The loose jaw of a small soldering jig. It presses a block of PTFE against a fixed jaw and is taken off whenever the job changes.

Datum: the line of two M4 screws, level, 42 mm apart, which pass your part and pull it toward threads in the fixed jaw. The block is 18 mm thick and 20.5 long. Along the screw line it reaches from 2.75 mm on one side of the middle to 17.75 on the other. It stands on the jig's foot, whose top is 9.5 mm below the line, and rises 38 mm from there. Leave its upper 12 mm free for wires and the solder needle.

The foot takes the iron's force, so your part only clamps, by hand with a short key. PTFE yields with time, so the screws must be able to follow it. 400 a year.

Since PTFE yields, the jaw must always rest on the block and on nothing else. I leave 1.5 mm between its lower edge and the jig's foot, so it can move in when the screws are tightened again.

A flat plate is enough: 52 x 20 mm and 6 mm thick, laser-cut aluminium, anodised, with 1 mm corners. Two 4.5 mm holes pass the M4 screws. The upper edge ends 21.5 mm above the foot, which leaves 16.5 mm of the block free.

The block sits off-centre, and that decides how hard the plate may be pulled. The farther screw stands 18 mm from the block's edge. At 100 N it bends the plate with 1,825 N mm, and a section of 20 x 3 mm then sees 61 MPa. But 100 N is hardly more than finger-tight. A light turn of the key, 0.5 N m, pulls an M4 screw with about 625 N. A 3 mm plate would then see 380 MPa, and 5052-H32 bends for good at about 190. So I make the plate 6 mm thick, which brings the stress down to 95 MPa. I ask the jig's designer for M4 x 30 screws instead of M4 x 25, which would reach only 1 mm into the fixed jaw. A light pull is also all that PTFE wants. A hard one, over 1 N m, would bend even this plate.

CAD program (FreeCAD, mm):

```python
"""Jig cheek."""

import FreeCAD as App
import Part
from FreeCAD import Vector

CLEAR = {2: 2.4, 3: 3.4, 4: 4.5, 5: 5.5, 6: 6.4, 8: 8.5}
CHEEK_T = 6  # 3 would bend under a light pull of the key
JIG_L = 52
JIG_FOOT = 4
JIG_H = 25.5
JIG_SCREW, JIG_SCREW_Z, JAW_GAP = 21, 13.5, 1.5

jaw = Part.makeBox(
    JIG_L,
    CHEEK_T,
    JIG_H - JIG_FOOT - JAW_GAP,
    Vector(-JIG_L / 2, -CHEEK_T, JIG_FOOT + JAW_GAP - JIG_SCREW_Z),
)
jaw = jaw.makeFillet(1, [e for e in jaw.Edges if e.BoundBox.YLength > CHEEK_T / 2])

for x in (-JIG_SCREW, JIG_SCREW):
    jaw = jaw.cut(Part.makeCylinder(CLEAR[4] / 2, CHEEK_T + 2, Vector(x, 1, 0), Vector(0, -1, 0)))

result = jaw
Part.show(result)
```
